This is the beam between elbow and wrist of a bomb disposal robot's arm. It also houses the wrist's motor, 32 mm across, and the arm's cable. Lengths count from its wrist end.

1. Wrist: an eight-sided plug, 50.8 mm high and 36.8 mm wide with 8 mm corners, enters 38 mm. It has M4 threads in top and bottom at 12 and 30 mm.
2. Motor socket: at 14 mm, on the side toward the elbow plate; its plug is 10 mm across.
3. Elbow: the axis lies at 585 mm, 14 mm below the beam's centreline. A flat plate there carries two 8 mm pins on the centreline, at 530 and 620 mm, and has a 15 mm cable bore on the axis. Clamps made to suit hold the beam on the plate.
4. Load: 200 Nm at the elbow at peak, in the vertical plane.
5. Outdoor use; 40 a year; low mass matters.

A constant section with flat sides suits both the plug and the plate, so I have it extruded in 6061 and saw it to 640 mm. That carries it 20 mm past the rear pin.

The section is 54 mm high and 40 mm wide, with 9 mm corners and a 1.5 mm wall. It slides over the plug with 0.1 mm a side. An extruder holds such a section only to a few tenths, so measure each delivery and mill the plugs to it, 0.1 mm smaller a side. Standing upright it has a modulus of about 3300 mm³, so 200 Nm gives some 60 MPa.

The pins set the wall. They stand 90 mm apart, so each takes 200 / 0.09 = 2.2 kN. On 8 × 1.5 mm that is 185 MPa of bearing pressure, which 6061-T6 can take. Their holes are reamed to 8.02 mm, to leave little play. With so little, holes made apart from the plate's may not go over both pins. So before the pins go in, clamp the beam on its plate, ream both through the plate, and then open the beam's holes alone to 8.02 mm.

The cable hole is 14 mm. Centred on the elbow axis it would run into the sloping corner, so it sits 4 mm higher (and 2 mm nearer the wrist), and its edge ends about where the corner's rounding begins. A 10.4 mm hole lets the motor's plug in.

CAD program (build123d, mm):

```python
"""Forearm tube. Z runs from the wrist back to the elbow."""

import math
from build123d import *

SMALL = dict(module=2, teeth=28, worm_d=20, centres=38, face=16, outside=61.5, hub_d=20, hub_end=21, hexagon=13, thread=13, journal_d=10, journal_at=18, drive=(6, 9),
             bore=26, bore_end=26, top=46, bottom=31, cap_d=20, drum=38, half=20, room=62.5, lid=4, lid_pcd=68, seat_d=32, seat_at=9, seal_d=28,
             bearing="6804", worm_bearing="7000", name="Small")
SERVO_PORT = 12
PORT_HOLE = 10.4
MOUNT_FLOOR = 6
FOREARM = 635
FOREARM_V = 14
FOREARM_TAIL = 55
PROFILE_W, PROFILE_H, PROFILE_CHAMFER, PROFILE_WALL = 40, 54, 9, 1.5
FOREARM_DOWELS_U = (-35, 55)
WRIST_FLANGE = 4
WRIST_TUBE_SCREWS = (16, 34)
CLEARANCE = {3: 3.4, 4: 4.5, 5: 5.5, 6: 6.6, 8: 9}
SLIP = 0.02
CUT = Mode.SUBTRACT


def at_y(y):
    return Plane.XZ.offset(-y)


def polar(r, angle):
    return r * math.cos(math.radians(angle)), r * math.sin(math.radians(angle))


def both_sides(half):
    """An outline from its right half."""
    return [*half, *((-p[0], *p[1:]) for p in reversed(half))]


def outline(points, mode=Mode.ADD):
    """Adds a polygon to the open sketch; a third number rounds that corner."""
    with BuildSketch() as shape:
        Polygon(*[p[:2] for p in points], align=None)
        for x, y, *radius in points:
            if radius:
                fillet(shape.vertices().sort_by_distance((x, y, 0))[0], *radius)
    add(shape.sketch, mode=mode)


def octagon(w, h, corner, *radius):
    return both_sides([(w / 2 - corner, -h / 2, *radius), (w / 2, corner - h / 2, *radius), (w / 2, h / 2 - corner, *radius), (w / 2 - corner, h / 2, *radius)])


def holes(plane, spots, d, depth, mode=CUT):
    """Round holes from a plane; the depth has the sign of the axis that they run along."""
    with BuildSketch(plane) as circles:
        with Locations(*spots):
            Circle(d / 2)
    extrude(circles.sketch, amount=-depth if plane.z_dir == Plane.XZ.z_dir else depth, mode=mode)


def hole(plane, d, depth, spot=(0, 0)):
    holes(plane, [spot], d, depth)


def radial(angle, r, z):
    """The plane that touches a round piece at that angle and height; holes run inward from it with a positive depth."""
    return Plane((*polar(r, angle), z), x_dir=(0, 0, 1), z_dir=(*polar(-1, angle), 0))


def radial_holes(angles, r, z, d, depth):
    with BuildSketch(*[radial(a, r, z) for a in angles]) as circles:
        Circle(d / 2)
    for face in circles.sketch.faces():
        extrude(face, amount=depth, mode=CUT)


def profile_outline(inset=0):
    """The forearm's eight-sided section, its height along X."""
    return octagon(PROFILE_H - 2 * inset, PROFILE_W - 2 * inset, PROFILE_CHAMFER - 0.6 * inset, 3)


FOREARM_TUBE = FOREARM + FOREARM_TAIL - SMALL["top"] - WRIST_FLANGE


def wrist_plug_holes(z, screw_d):
    for at in WRIST_TUBE_SCREWS:
        radial_holes((0, 180), PROFILE_H / 2, z + at, screw_d, 12)
    radial_holes([90], PROFILE_W / 2, z + MOUNT_FLOOR + SERVO_PORT, PORT_HOLE, 6)


with BuildPart() as tube:
    with BuildSketch():
        outline(profile_outline())
        outline(profile_outline(PROFILE_WALL), CUT)
    extrude(amount=FOREARM_TUBE)
    wrist_plug_holes(-WRIST_FLANGE, CLEARANCE[4])
    hole(at_y(PROFILE_W / 2), 14, -8, (4 - FOREARM_V, FOREARM_TUBE - FOREARM_TAIL - 2))
    holes(at_y(PROFILE_W / 2), [(0, FOREARM_TUBE - FOREARM_TAIL - u) for u in FOREARM_DOWELS_U], 8 + SLIP, -PROFILE_WALL)

result = tube.part
```
